- Stands between a drone's rear cross beam and the load cell that carries the back of its spray tank.
- Datum: midway between the cell's two M5 screws, which are 14 mm apart along the cell.
- Below: the beam's flat top, 30 mm wide along the cell, with M5 threads under the screws.
- Above: the cell's foot, 20 mm wide, from -13 to +15 mm along the cell. Its underside must be 31 mm above the beam.
- The tank hangs on the cell's free end, 66 mm out, with up to 350 N in a hard climb.
- Any rocking here spoils the weighing.
- Outdoors, fertiliser; 20,000 a year.

The job is to hold a height without giving way, so this is a solid block. Flat 6061-T6 bar of 20 x 30 mm is sawn to 32 mm, milled on both ends to 31 mm and drilled; no die or mould is needed. The ends are the seats for the beam and the cell, and as sawn they could let the cell rock, so they are milled flat and parallel within 0.05 mm.

The 20 mm side matches the cell's foot. The 30 mm side covers the full width of the beam's flat top and supports the foot over its full length.

The load sits 51 mm beyond the block's edge at +15 mm, so it tips the joint with 350 x 0.051 = 18 N m. The far screw then pulls roughly 720 N, well within an M5.

Two plain 5.5 mm holes let long screws pass from the cell straight into the beam. One pair of screws therefore clamps the whole stack, and the block needs no threads. It is tumbled to take off the burrs and then anodised.

CAD program (FreeCAD, mm):

```python
"""Cell riser."""

import math
import FreeCAD as App
import Part
from FreeCAD import Vector

BEAM_W = 25
BEAM_H = 60
BAY_X = 180  # inner faces of the side beams
FRONT_NODE = Vector(BAY_X + BEAM_W, -414, 649)  # where an arm's axis meets its beam
REAR_NODE = Vector(BAY_X + BEAM_W, 257, 452)
BEAM_SLOPE = (REAR_NODE.z - FRONT_NODE.z) / (REAR_NODE.y - FRONT_NODE.y)
CROSS_H = 42
CELL_H = 19
CELL_BOLTS = (-7, 7)
TANK_SADDLE_T = 5
TANK_PAD_T = 1
TANK_LIFT = CELL_H + TANK_SADDLE_T + TANK_PAD_T
TANK_SEAT = {y: FRONT_NODE.z + (BEAM_H / 2 + TANK_LIFT) * math.hypot(1, BEAM_SLOPE) + (y - FRONT_NODE.y) * BEAM_SLOPE for y in (-194, -135, 190)}  # its underside, over the load cells
CELL_RISER = (20, 30, TANK_SEAT[190] - TANK_LIFT - REAR_NODE.z - CROSS_H / 2)  # lifts the rear cell to the tank's floor, which drains forward
Z = Vector(0, 0, 1)

RISER_HOLES = [Part.makeCylinder(5.5 / 2, CELL_RISER[2] + 2, Vector(0, y, -1), Z) for y in CELL_BOLTS]

part = Part.makeBox(*CELL_RISER, Vector(-CELL_RISER[0] / 2, -CELL_RISER[1] / 2, 0))
part = part.cut(RISER_HOLES)

result = part
Part.show(result)
```
